We need the front end of a servo motor: it bolts the motor to the machine and holds the front bearing and shaft seal. Take the mounting face as z = 0, rearward positive. The machine has a 130 mm bore for a j6 spigot 3 mm high, and four M10 bolts on a 165 circle, on the diagonals. The seal, 28 x 45 x 7, sits at z = 13 to 20. The bearing, 30 x 55 x 13, sits at 24 to 37, and a ring with four M4 screws on a 65 circle clamps it from behind. The shaft's circlip, 30 x 1.5, sits against the bearing at 22.5 to 24 and goes on from the front, through this part, before the seal. The motor housing starts at z = 12, with a 131 mm bore 9 deep, an O-ring of 2 mm cord, and M6 threads at (±60.5, ±41) and (±41, ±60.5). Past z = 25 stay inside 82 mm diameter, and end before 38, because of the winding. The bearing brings 670 N radial and up to 300 N axial; motor torque peaks at 42 Nm. Splash outside, about 100 °C. 3,000 a year.

Bearing seat, seal bore and both spigots must run true to each other, so they belong in one piece. The plate is up to 13 mm thick and the bearing hub has a 9 mm wall. Sections like these trap pores in pressure die casting, and an O-ring and a seal sit on them. So I cast A356 in a gravity die and turn the seats.

The plate is 142 mm square and 12 thick, plus the spigot. The eight M6 heads sink into 7 mm counterbores, below the mounting face. About 4 mm of metal stays between a counterbore and the edge, and 5.5 mm to the nearest mounting hole.

The back is hollowed to z = 10 between hub and register, which saves metal. The hub ends at 36.8, so the bearing stands 0.2 proud and the ring clamps it, not the hub. The O-ring groove leaves 1.55 mm to the housing's bore, a squeeze of 22%.

The part in CadQuery (millimetres):

```python
"""Front flange."""

from math import cos, radians, sin, tan
import cadquery as cq

SIDE, FLANGE_CORNER, FLANGE_T = 142, 14, 12
FLANGE_DRAFT = 2  # on the cast edge
MOUNT_PCD, MOUNT_D, SPIGOT_D, SPIGOT_H = 165, 11, 130, 3  # hole circle and j6 spigot of IEC 60072 FF165
DISH_D, DISH_FLOOR_D, DISH_AT = 81, 76, 3
WELL_D, WELL_AT = 60, 11
TIE_U = 60.5
TIE_V = 41
TIE_CLEAR = 6.6
TIE_BORE_D, TIE_BORE_DEPTH = 13, 7
LEAD = 0.5  # chamfer on bores and spigots
FLANGE_BACK_AT, FRONT_HUB_D, FRONT_HUB_ROOT_D = 10, 73, 77
REGISTER_D, REGISTER_IN_D, REGISTER_L, REGISTER_PLAY = 131, 118, 8, 0.07
GLAND_DEPTH = 1.55
GLAND_W = 2.65
GLAND_FROM = 2.5
GLAND_D = REGISTER_D - 2 * GLAND_DEPTH
SEAL_D = 45
SEAL_W = 7
SEAL_AT = 13
SEAL_STOP_D, SEAL_STOP_W = 42, 2  # the shoulder that the seal is pressed against
FRONT_BEARING = (30, 55, 13)
FRONT_BEARING_AT = 24
RETAINER_NIP = 0.2
LAND_D = 49
RETAINER_PCD = 65
RETAINER_SCREWS = 4
RETAINER_HOLE = (10, 12.5)
FRONT_BEARING_END = FRONT_BEARING_AT + FRONT_BEARING[2]
FRONT_HUB_END = FRONT_BEARING_END - RETAINER_NIP


def polar(r, angle):
    return r * cos(radians(angle)), r * sin(radians(angle))


def turned(point, angle):
    a = radians(angle)
    return point[0] * cos(a) - point[1] * sin(a), point[0] * sin(a) + point[1] * cos(a)


def section(points):
    """A half section through the axis, from (r, z) points."""
    return cq.Workplane("XZ").polyline(points).close()


MOUNT_SPOTS = [polar(MOUNT_PCD / 2, 45 + 90 * k) for k in range(4)]
TIE_SPOTS = [turned((TIE_U, side * TIE_V), 90 * k) for k in range(4) for side in (-1, 1)]
RETAINER_SPOTS = [polar(RETAINER_PCD / 2, 45 + 360 / RETAINER_SCREWS * k) for k in range(RETAINER_SCREWS)]


def flange_bore():
    """The stepped bore from the spigot's face to the hub's end."""
    seat, stop_at = FRONT_BEARING[1] / 2, SEAL_AT + SEAL_W
    return [(DISH_D / 2, -SPIGOT_H), (DISH_FLOOR_D / 2, DISH_AT), (WELL_D / 2, DISH_AT), (WELL_D / 2, WELL_AT),
            (SEAL_D / 2 + LEAD, WELL_AT), (SEAL_D / 2, WELL_AT + LEAD), (SEAL_D / 2, stop_at), (SEAL_STOP_D / 2, stop_at),
            (SEAL_STOP_D / 2, stop_at + SEAL_STOP_W), (LAND_D / 2, stop_at + SEAL_STOP_W), (LAND_D / 2, FRONT_BEARING_AT), (seat, FRONT_BEARING_AT),
            (seat, FRONT_HUB_END - LEAD), (seat + LEAD, FRONT_HUB_END)]


def flange_back():
    """The cast hollow between hub and register."""
    top = FLANGE_T + REGISTER_L
    return [(FRONT_HUB_D / 2, FRONT_HUB_END), (FRONT_HUB_ROOT_D / 2, FLANGE_BACK_AT + 2), (FRONT_HUB_ROOT_D / 2 + 2, FLANGE_BACK_AT),
            (REGISTER_IN_D / 2 - 2.5, FLANGE_BACK_AT), (REGISTER_IN_D / 2 - 0.5, FLANGE_BACK_AT + 2), (REGISTER_IN_D / 2, top)]


def tapped(d, pitch, thread, drill):
    """A blind tapped hole from z = 0 down: thread at its major diameter, tap drill, point."""
    core = (d - pitch) / 2
    points = [(0, 0), (d / 2, 0), (d / 2, -thread), (core, -thread), (core, -drill), (0, -drill - core * tan(radians(20)))]
    return section(points).revolve(360, (0, 0, 0), (0, 1, 0))


register, top, screw_hole = (REGISTER_D - REGISTER_PLAY) / 2, FLANGE_T + REGISTER_L, tapped(4, 0.7, *RETAINER_HOLE)

outline = cq.Sketch().rect(SIDE, SIDE).vertices().fillet(FLANGE_CORNER)
core = section([*flange_bore(), *flange_back(), (register - LEAD, top), (register, top - LEAD), (register, FLANGE_T),
                (SPIGOT_D / 2, FLANGE_T), (SPIGOT_D / 2, LEAD - SPIGOT_H), (SPIGOT_D / 2 - LEAD, -SPIGOT_H)]).revolve(360, (0, 0, 0), (0, 1, 0))
gland = (
    cq.Workplane("XY", origin=(0, 0, FLANGE_T + GLAND_FROM))
    .circle(REGISTER_D / 2)
    .circle(GLAND_D / 2)
    .extrude(GLAND_W)
)

flange = (
    cq.Workplane("XY")
    .placeSketch(outline)
    .extrude(FLANGE_T, taper=FLANGE_DRAFT)
    .cut(cq.Workplane("XY").circle(register - 1).extrude(FLANGE_T))
    .union(core)
    .cut(gland)
)
for x, y in RETAINER_SPOTS:
    flange = flange.cut(screw_hole.translate((x, y, FRONT_HUB_END)))

result = (
    flange
    .pushPoints(MOUNT_SPOTS).circle(MOUNT_D / 2).cutThruAll()
    .pushPoints(TIE_SPOTS).circle(TIE_CLEAR / 2).cutThruAll()
    .pushPoints(TIE_SPOTS).circle(TIE_BORE_D / 2).cutBlind(TIE_BORE_DEPTH)
)
```
